A vertical lift runs on a steel mast, and this part carries the rubber buffer that ends its travel; one is needed at the top and one, turned over, at the bottom, so 60 a year. The buffer is 20 mm across with an M6 stud 10 mm long, and its axis must stand 18 mm from the mast's flat face, whose wall is 7.5 mm thick and can be reached only from the front. A carriage plate passes 36 mm from that face, a guide block passes 12 mm to one side of the buffer's axis, and the lift can drive into the buffer with 5.7 kN along the mast.

The block must turn 5.7 kN at 18 mm from the mast into forces that screws in a thin wall can hold. It is milled from S235 bar, 20 wide, 28 deep and 66 high, and zinc-plated.

The width leaves 2 mm to the passing guide block, and the depth leaves 8 mm to the carriage plate. Three M6 screws stand in a row, 26, 41 and 56 mm from the buffer's face. The load tips the block about its far end, and the nearest screw then takes 5,700 × 18 × 40 / (40² + 25² + 10²) = 1.8 kN of pull, besides 1.9 kN of shear, both well within an M6.

The heads are sunk 11 mm. A 25 mm screw then reaches 8 mm past the block, through the whole wall. The buffer's M6 thread is 12 mm deep, and its drill hole ends 5 mm short of the first counterbore.

The part in CadQuery (millimetres):

```python
"""Stop block. Its back lies on the mast at y = 0, and its buffer hangs from z = 0."""

import cadquery as cq

BUFFER = (20, 15)
STOP_BLOCK = (20, 28, 66)
STOP_BLOCK_SCREWS = (26, 41, 56)
CLEAR = {3: 3.4, 4: 4.5, 5: 5.5, 6: 6.6, 8: 9, 10: 11}
COUNTERBORE = {3: 6.5, 4: 8.5, 5: 10.5, 6: 11.5, 8: 15, 10: 18}
THREAD_PITCH = {3: 0.5, 4: 0.7, 5: 0.8, 6: 1, 8: 1.25, 10: 1.5, 12: 1, 16: 2}  # M12 is given as a fine thread


def tapped(body, plane, size, depth):
    """A blind thread, with the tap drill's hole running on past it."""
    drill = round(size - THREAD_PITCH[size] + 0.01, 1)
    return (
        body.copyWorkplane(plane)
        .circle(size / 2)
        .cutBlind(depth)
        .copyWorkplane(plane)
        .circle(drill / 2)
        .cutBlind(depth + 3 * THREAD_PITCH[size])
    )


width, depth, height = STOP_BLOCK
part = (
    cq.Workplane("XY")
    .box(width, depth, height, centered=(True, False, False))
    .copyWorkplane(cq.Workplane("ZX", origin=(0, depth, 0)))
    .pushPoints([(z, 0) for z in STOP_BLOCK_SCREWS])
    .cboreHole(CLEAR[6], COUNTERBORE[6], 11)
)
part = tapped(part, cq.Workplane("XY", origin=(0, depth - BUFFER[0] / 2, 0)), 6, 12)

result = part
```
